- Job: carries one steered wheel at a corner of a 49 kg robot and ties two frame rails together.
- Datum: steering axis; z = 0 on the rails' tops; the frame's corner lies toward +x, +y.
- Rails: 25.4 mm wide, outer faces at x = 66.7 and y = 66.7. Both end 41.3 mm short of the steering axis. M5 screws rise through them at (−54, 54), (−92, 54), (54, −54) and (54, −92), and through a loose corner post at (54, 54). The two at 92 continue upward as studs.
- Steering bearing: 100 mm outside, inner ring 87 mm, z = 0 to 10.
- Pulley shaft's bearing: 13 × 5 mm at (−19.7, −68.3), top at z = 12.7.
- Posts for the deck above: M5, at (−28, 54), (54, −28), (−62, −48).
- Keep clear: 60 mm motors at (−96, 10) and (10, −96); pulleys from z = 14.
- Load: 120 N upward from the wheel, 11 N m of tilt.
- Indoors; 4 a year.

The steering bearing sets the thickness. A 12.7 mm plate takes its 10 mm ring from below and leaves a 2.7 mm lip above, bored to 94 mm so that it touches only the outer ring. The wheel's load pushes the ring up against that lip. Three M6 threads on a 55.5 mm radius take screws with 18 mm washers, which lap 3.5 mm over the ring and hold it when the robot is lifted.

The blank is laser-cut from 6061 plate, with two arms along the rails and a lobe that passes between the motors, at least 1 mm clear of them. The laser can't hold a press fit, so both bearing seats are bored on the mill. The small one is 5 mm deep from the top, over an 11 mm hole that leaves a shoulder.

All rail and post screws find M5 threads in the plate's full depth, so no nuts have to be reached among the gears.

The part in CadQuery (millimetres):

```python
"""Module main plate."""

import math
import cadquery as cq

TUBE_W = 25.4
TIGHT = 0.012
PRESS = 0.025
BEARINGS = {  # bore, inner ring, outside, width
    "686": (6, 8.4, 13, 5), "turret": (80, 87, 100, 10)}
MODULE = 1.27
HALF = 304.8
CORNER_R = 12
TRACK = 476.25
EDGE = HALF - TRACK / 2
RAIL_LINE = EDGE - TUBE_W / 2
RAIL_SCREWS, RAIL_REACH = (RAIL_LINE, RAIL_LINE + 38.1), 114  # the second screw stands out as a stud for the bumper
MAIN_T, RING_SHOULDER, KEEPER_R = 12.7, 94, 55.5
POSTS = ((-28, RAIL_LINE), (RAIL_LINE, -28), (-62, -48))
PINION_Z = 14
IDLER_Z = 44
FIRST_Z = 50
STEER_Z = 50
STEER_CENTRES = 71.1
STEER_ANGLE = -84
MOTOR_R = MODULE * (PINION_Z + 2 * IDLER_Z + FIRST_Z) / 2
STEER_MESH = MODULE * (PINION_Z + STEER_Z) / 2
SHAFT_ANGLE = STEER_ANGLE - math.degrees(math.acos((MOTOR_R**2 + STEER_CENTRES**2 - STEER_MESH**2) / (2 * MOTOR_R * STEER_CENTRES)))


def polar(r, angle):
    return r * math.cos(math.radians(angle)), r * math.sin(math.radians(angle))


SHAFT_AT = polar(STEER_CENTRES, SHAFT_ANGLE)


def rounded(corners, height):
    """A prism on corners (x, y, fillet), taken anticlockwise."""
    body = cq.Workplane("XY").polyline([(x, y) for x, y, _ in corners]).close().extrude(height)
    for x, y, r in corners:
        body = body.edges(cq.selectors.NearestToPointSelector((x, y, height / 2))).fillet(r)
    return body


RAIL_HOLES = [(-along, RAIL_LINE) for along in RAIL_SCREWS] + [(RAIL_LINE, -along) for along in RAIL_SCREWS]
MODULE_SCREWS = [*RAIL_HOLES, (RAIL_LINE, RAIL_LINE)]
KEEPER_HOLES = [polar(KEEPER_R, 45 + 120 * k) for k in range(3)]

reach, inside, waist = RAIL_REACH, EDGE - TUBE_W + 0.7, 62
plate = rounded([(EDGE, EDGE, CORNER_R), (-reach, EDGE, 6), (-reach, inside, 6), (-waist, inside, 14), (-waist, -28, 20), (-76, -52, 9), (-24, -86, 12), (0, -waist, 20),
                 (inside, -waist, 14), (inside, -reach, 6), (EDGE, -reach, 6)], MAIN_T)

# the shoulder of the shaft's bearing seat bears on the outer ring only
_, _, seat, deep = BEARINGS["686"]
plate = (
    plate.faces(">Z").workplane(origin=(0, 0, 0))
    .pushPoints([(0, 0)]).hole(RING_SHOULDER)
    .pushPoints([SHAFT_AT]).cboreHole(seat - 2, seat - TIGHT, deep)
    .pushPoints([*MODULE_SCREWS, *POSTS]).hole(5)
    .pushPoints(KEEPER_HOLES).hole(6)
)
plate = plate.cut(cq.Workplane("XY").circle((BEARINGS["turret"][2] - PRESS) / 2).extrude(BEARINGS["turret"][3]))

result = plate
```
